- Cross-piece of a robot finger's knuckle: it spreads sideways in the palm and carries the finger's bending axis. 40 a year.
- Datum: the spread axis is y; z up, palm toward −y.
- Pivot screws on that axis seat on faces at y = −10.5 and 13: M2.5 with a 3 mm pilot.
- First phalanx: bends about x at y = 2.5, z = 11.7, from −5 to 90° toward the palm, and is to be stopped at −6°. Its root is 15.8 mm wide up to 7.8 mm from the axis, and 18 mm beyond. At 90° its underside lies over the front of this piece at z = 7. It turns in two bushes, 6 mm outside and 2 wide.
- Three push rods rise from (±3.6, 0.2) and (0.7, 6.6) to the phalanx, and lean as it moves.
- The housing's rear lug, from y = 13.2 to 15.5, has two horns to limit the spread at ±21°. Their flanks are at x = ±4.5 at z = 7.5.
- A 2 mm magnet for the angle sensor sits 5.2 mm from the bending axis.
- A clip for the finger's ribbon is glued into the rear of this piece at x = 5.5, z = 2.2. Its peg is 1.85 mm in diameter and lies along y.
- Load: 460 N down on the bending axis. The next finger is 23 mm away, and the controller moves it aside when this one spreads toward it.

The rods need the middle of this piece, so it becomes a frame: two cheeks joined by a bridge in front and a lower deck behind, with a window between. I mill it from 7075 and ream both bush seats in line.

The cheeks are 2 mm thick, as wide as the bushes, and stand 16.2 mm apart. The yoke is then 20.2 mm wide and leaves 2.8 mm to the next one while both stand straight. With half of 460 N on each bush, the pressure is 230 / (3 × 2) = 38 MPa on its 3 mm bore.

Each cheek ends in a 7.5 mm radius, 0.3 mm under the phalanx's shoulder. At the back a small heel fills that gap, and the shoulder lands on it at −6°.

The bridge reaches z = 6.5, low enough for the finger to fold over it. The window starts at y = −5, so 5.5 mm of metal is left in front for the pivot's thread. A tab 3 mm wide on the rear swings between the horns.

The part in build123d (millimetres):

```python
"""Knuckle yoke."""

import math
from build123d import *

def polar(radius, angle):
    return Vector(radius, 0).rotate(Axis.Z, angle)


def heading(v):
    return math.degrees(math.atan2(v.Y, v.X))


def on_side(p, x=0):
    """A point of the side view (y, z), at x."""
    return Vector(x, p.X, p.Y)


X, Y, Z = Vector(1, 0, 0), Vector(0, 1, 0), Vector(0, 0, 1)
UP = (Align.CENTER, Align.CENTER, Align.MIN)
PIN_FREE = 2.03
AXLE = 3
LEAD_IN = 0.3
BUSHES = {"Knuckle bush": (AXLE, 6, 2), "Middle bush": (PIN_FREE, 5, 1.5)}
PIVOT_BUSH = 8
BOND = 0.02  # play for the retaining compound round a bush
PIVOT_SEAT, KNUCKLE_SEAT, JOINT_SEAT = (outside + BOND for outside in (PIVOT_BUSH, BUSHES["Knuckle bush"][1], BUSHES["Middle bush"][1]))
SIDE_GAP = 0.2
BEND = (-5, 90)
OVERRUN = 1  # from the end of a range to its stop
FRONT = -13
BACK = 15.5
LUG = 2.3
PIVOT_IN = LUG + SIDE_GAP  # from the housing's outer faces to the yoke
KNUCKLE = Vector(2.5, 11.7)  # bending axis in the yoke, side view
CHEEK_IN, CHEEK_OUT, CHEEK_RADIUS = 8.1, 10.1, 7.5
CHEEK_HEEL = (2, 4.5)  # from and to, behind the axis
YOKE_BOSS, YOKE_HIP, YOKE_BRIDGE, YOKE_DECK, YOKE_CORNER = 3, 2, 6.5, 4, 4
YOKE_WINDOW, WINDOW_RADIUS = (-5, 9.1), 2.6
TAB_HALF, TAB_FROM, TAB_TOP, RISER_HALF, RISER_THICK = 1.5, 7.2, 9, 3, 2.2  # the tab swings between the horns
CHEEK_MAGNET = polar(5.2, 115)
MAGNET = 2
MAGNET_SEAT = MAGNET + 0.1
PIVOT_PILOT = 0.8
PIVOT_THREAD = 2.5
SHOULDER = 7.8
INNER_RADIUS = 1.6
CLIP_SEAT = 1.9
CLIP_FOOT = 4
YOKE_CLIP = Plane((5.5, 7.8, 2.2), Z, Y)


def side(x=0):
    return Plane.YZ.offset(x)


def face(y=0):
    return Plane.XZ.offset(-y)


def level(z=0):
    return Plane.XY.offset(z)


def slab(x0, x1, y0, y1, z0, z1, mode=Mode.ADD):
    with Locations((min(x0, x1), min(y0, y1), min(z0, z1))):
        Box(abs(x1 - x0), abs(y1 - y0), abs(z1 - z0), align=Align.MIN, mode=mode)


def hole(at, way, d, deep, lead=0):
    """A round hole from at, with a 45 degree lead-in or countersink."""
    with Locations(Plane(at, z_dir=way)):
        Cylinder(d / 2, deep, align=UP, mode=Mode.SUBTRACT)
        if lead:
            Cone(d / 2 + lead, d / 2, lead, align=UP, mode=Mode.SUBTRACT)


def clip_seat(clip, deep=CLIP_FOOT):
    hole(clip.origin, clip.z_dir, CLIP_SEAT, deep)


def chain(*discs):
    """Circles (centre, radius), each joined to the next by their tangents."""
    with BuildSketch() as sketch:
        for centre, radius in discs:
            with Locations(Vector(centre)):
                Circle(radius)
        for (a, ra), (b, rb) in zip(discs, discs[1:]):
            a, b = Vector(a), Vector(b)
            way, turn = heading(b - a), math.degrees(math.acos((ra - rb) / (b - a).length))
            Polygon(a + polar(ra, way - turn), b + polar(rb, way - turn), b + polar(rb, way + turn), a + polar(ra, way + turn), align=None)
    return sketch.sketch


def between(x0, x1, y0, y1, mode=Mode.ADD):
    with Locations((min(x0, x1), min(y0, y1))):
        Rectangle(abs(x1 - x0), abs(y1 - y0), align=Align.MIN, mode=mode)


def corners(sketch, hollow):
    """The sharp corners of a sketch: its hollow ones, or its pointed ones."""
    found = []
    for area in sketch.sketch_local.faces():
        for corner in area.vertices():
            at = Vector(corner)
            into = sum((edge % end * (1 - 2 * end) for edge in area.edges() for end in (0, 1) if (edge @ end - at).length < 1e-5), Vector())
            if into.length > 0.1 and area.is_inside(at + into.normalized() * 0.02) != hollow:
                found.append(corner)
    return found


def pivot_seat(at, way):
    """The pilot and thread of a pivot screw."""
    hole(at, way, AXLE, PIVOT_PILOT + 0.3)
    hole(at, way, PIVOT_THREAD, 5.8)


def cheek_view(centre, limits):
    """The round end of a cheek, with the heel on which the phalanx's shoulder lands just behind its range."""
    front, back = (Vector(y, SHOULDER) for y in CHEEK_HEEL)
    tangents = [polar(CHEEK_RADIUS, heading(corner) + way * math.degrees(math.acos(CHEEK_RADIUS / corner.length))) for corner, way in ((back, -1), (front, 1))]
    with BuildSketch() as view:
        Circle(CHEEK_RADIUS)
        Polygon((0, 0), tangents[0], back, front, tangents[1], align=None)
        fillet(view.vertices().group_by(Axis.Y)[-1].sort_by(Axis.X)[-1], 1)
    return Pos(centre) * Rot(0, 0, limits[0] - OVERRUN) * view.sketch


def cheek_holes(centre):
    hole(on_side(centre, CHEEK_OUT), -X, KNUCKLE_SEAT, 2 * CHEEK_OUT, LEAD_IN)
    hole(on_side(centre + CHEEK_MAGNET, CHEEK_OUT), -X, MAGNET_SEAT, CHEEK_OUT - CHEEK_IN)


front, rear, top = FRONT + PIVOT_IN, BACK - PIVOT_IN, KNUCKLE.Y + SHOULDER
hip = Vector(CHEEK_OUT, YOKE_HIP)
tangent = heading(hip) - math.degrees(math.acos(YOKE_BOSS / hip.length))
with BuildPart() as yoke:
    with BuildSketch(side()) as view:
        between(front, KNUCKLE.X, -YOKE_BOSS, YOKE_BRIDGE)
        between(front, rear, -YOKE_BOSS, YOKE_DECK)
        add(chain((KNUCKLE, CHEEK_RADIUS), ((KNUCKLE.X, YOKE_DECK), CHEEK_RADIUS - 2)))
        fillet(corners(view, hollow=True), INNER_RADIUS)
        add(cheek_view(KNUCKLE, BEND))
    extrude(amount=CHEEK_OUT, both=True)
    with BuildSketch(face()):
        Circle(YOKE_BOSS)
        Polygon(polar(YOKE_BOSS, tangent), hip, (CHEEK_OUT, top), (-CHEEK_OUT, top), (-CHEEK_OUT, YOKE_HIP), polar(YOKE_BOSS, 180 - tangent), align=None)
    extrude(amount=BACK, both=True, mode=Mode.INTERSECT)
    with BuildSketch() as plan:
        between(-CHEEK_OUT, CHEEK_OUT, front, rear)
        fillet(plan.vertices().group_by(Axis.Y)[0], YOKE_CORNER)
    extrude(amount=top, both=True, mode=Mode.INTERSECT)
    slab(-CHEEK_IN, CHEEK_IN, front, rear, YOKE_BRIDGE, top, Mode.SUBTRACT)
    for z, end in ((YOKE_DECK, 2 * rear), (-YOKE_BOSS, YOKE_WINDOW[1])):
        with BuildSketch(level(z)) as window:
            between(-CHEEK_IN, CHEEK_IN, YOKE_WINDOW[0], end)
            fillet(window.vertices(), WINDOW_RADIUS)
        extrude(amount=top, mode=Mode.SUBTRACT)
    slab(-RISER_HALF, RISER_HALF, rear - RISER_THICK, rear, YOKE_DECK, TAB_TOP)
    slab(-TAB_HALF, TAB_HALF, rear, BACK - LEAD_IN, TAB_FROM, TAB_TOP)
    pivot_seat(Y * front, Y)
    pivot_seat(Y * rear, -Y)
    cheek_holes(KNUCKLE)
    clip_seat(YOKE_CLIP, rear)

result = yoke.part
```
